A mobile robot backs against a charging dock, whose two sprung pads press on two metal contacts in its tail. Design the contact; 100 are needed a year.

- Current: up to 15 A at 48 V, through a pad 15 mm wide. The robot may stop 25 mm too far to either side.
- It sits in a plastic block, in a level pocket with round ends, 80.6 x 12.6 mm and 8 mm deep. The contact's face must stand proud of the block.
- From behind, M4 screws reach it 25 mm either side of its middle. In the middle, an M4 brass post brings the current and must seat on the contact itself.
- The pads slide on its face at every docking, several times a day, in dusty indoor air.
- No screw may show on the face.

A pad that is 25 mm off-centre reaches 32.5 mm from the middle. The bar is 80 x 12 mm with round ends, and keeps its full width to 34 mm either side, so the pad always lands flat.

Brass C360 conducts well and machines easily, so it is milled from bar. Nickel plating, 8 µm thick, keeps the face from tarnishing and resists the sliding.

At 10 mm high it stands 2 mm out of the pocket. The front edge has a 1.5 mm chamfer, which ends 0.5 mm above the block's face. It only takes off the sharp corner: a pad sliding in along the block would still catch on the 0.5 mm step below it. A robot that stops within its 25 mm puts the pad straight on the contact's face, so the pad doesn't cross that step.

Three M4 threads enter from the back, 6 mm deep. With the drill's run-out they end 1.9 mm below the face, which stays unbroken. The outer two hold the bar and the middle one takes the current post.

The model, in FreeCAD:

```python
"""Charge contact."""

import FreeCAD as App
import Part
from FreeCAD import Vector

CONTACT = (80, 12, 10)
CONTACT_SCREWS = 25
CONTACT_CHAMFER = 1.5
CONTACT_THREAD = 6
PITCH = {3: 0.5, 4: 0.7, 5: 0.8, 6: 1, 8: 1.25}


def bore(shape, d, z, depth, at):
    direction = Vector(0, 0, -1 if depth > 0 else 1)
    tools = [Part.makeCylinder(d / 2, abs(depth), Vector(x, y, z), direction) for x, y in at]
    return shape.cut(tools)


def tapped(shape, d, z, depth, at=((0, 0),)):
    """Blind thread from the face at z, with three pitches of core hole under it; a negative depth goes up."""
    core = abs(depth) + 3 * PITCH[d]
    shape = bore(shape, d, z, depth, at)
    return bore(shape, d - PITCH[d], z, core if depth > 0 else -core, at)


def slot(w, h):
    r = h / 2
    x = w / 2 - r
    return Part.Face(Part.Wire([
        Part.LineSegment(Vector(-x, -r, 0), Vector(x, -r, 0)).toShape(),
        Part.Arc(Vector(x, -r, 0), Vector(x + r, 0, 0), Vector(x, r, 0)).toShape(),
        Part.LineSegment(Vector(x, r, 0), Vector(-x, r, 0)).toShape(),
        Part.Arc(Vector(-x, r, 0), Vector(-x - r, 0, 0), Vector(-x, -r, 0)).toShape(),
    ]))


p = slot(*CONTACT[:2]).extrude(Vector(0, 0, CONTACT[2]))
top = [e for e in p.Edges if e.BoundBox.ZMin > CONTACT[2] - 0.01]
p = p.makeChamfer(CONTACT_CHAMFER, top)
p = tapped(p, 4, 0, -CONTACT_THREAD, [(s * CONTACT_SCREWS, 0) for s in (1, 0, -1)])

result = p
Part.show(result)
```
